A guard plate hangs at right angles from the end of a beam on an underwater crawler. Two braces in the inner corner keep it square. Design the brace; 20 a year. Measure from that corner.

- Beam above: M6 screws from the top, 14 and 39 in from the plate.
- Guard plate: M6 screws from outside, 24 and 37 down from the beam.
- Both are 12 mm aluminium and the screws are 20 long.
- Worst case: the whole 65 kg machine leans on the guard's lower edge, 62 down, shared by two braces.
- A round motor, 96 across, lies with its axis 96 below the beam. Each brace's middle is 27 to one side of it.
- Another block starts 58 in from the plate.
- Sea water.

Leaning on the guard puts 320 N on each brace at 62 mm, or 20 N·m. The beam screw nearest the guard then pulls with only about 400 N, so one row of M6 along each edge is plenty.

The brace is a flat piece, laser cut from 12 mm 6061-T6. That thickness leaves 3 mm of metal on both sides of an M6 thread cut into the edge. All four threads are blind and take the screws 8 mm deep. The two rows miss each other inside the corner.

It runs 56 along the beam, which stops 2 mm short of the neighbouring block, and 45 down the guard, which stays about 7 mm clear of the motor. The free edge slopes between the two legs, since the metal beyond that line would carry nothing.

The part in CadQuery (millimetres):

```python
"""Gusset. The origin is the corner between beam and side plate."""

from math import radians, tan
import cadquery as cq

PITCH = {3: 0.5, 4: 0.7, 5: 0.8, 6: 1, 8: 1.25, 10: 1.5, 12: 1.75}
BEAM_Z = 186
BEAM_NEAR = -196
PLATE_THICK = 12
GUSSET_THICK = 12
GUSSET_END = -128
GUSSET_LOW = 141
GUSSET_SCREW_Y, GUSSET_SCREW_Z = (-170, -145), (149, 162)


def drill_point(d, depth):
    return (d, -depth), (0, -depth - d / 2 / tan(radians(59)))


def cavity(*wall):
    """A round hole that runs from the origin along -Y; its wall is a list of (diameter, y)."""
    section = [(0, 0)] + [(d / 2, y) for d, y in wall]
    return cq.Workplane("XY").polyline(section).close().revolve(360, (0, 0), (0, 1))


def tapped_hole(thread, grip):
    """Blind, for a screw that goes `grip` deep: tapped 1.5 pitches further, drilled 2 more."""
    pitch = PITCH[thread]
    core, tapped = round(thread - pitch + 0.01, 1), round(grip + 1.5 * pitch + 0.04, 1)
    return cavity((thread, 0), (thread, -tapped), (core, -tapped), *drill_point(core, tapped + 2 * pitch))


start = BEAM_NEAR + PLATE_THICK
long, high = GUSSET_END - start, BEAM_Z - GUSSET_LOW
gusset = (
    cq.Workplane("XY")
    .polyline([(0, 0), (0, -high), (18, -high), (long, -14), (long, 0)])
    .close()
    .extrude(GUSSET_THICK)
    .edges(
        cq.selectors.NearestToPointSelector((18, -high, GUSSET_THICK / 2))
        + cq.selectors.NearestToPointSelector((long, -14, GUSSET_THICK / 2))
    )
    .fillet(4)
)

beam_hole = tapped_hole(6, 8)
plate_hole = beam_hole.rotate((0, 0, 0), (0, 0, 1), 90)
for y in GUSSET_SCREW_Y:
    gusset = gusset.cut(beam_hole.translate((y - start, 0, GUSSET_THICK / 2)))
for z in GUSSET_SCREW_Z:
    gusset = gusset.cut(plate_hole.translate((0, z - BEAM_Z, GUSSET_THICK / 2)))

result = gusset
```
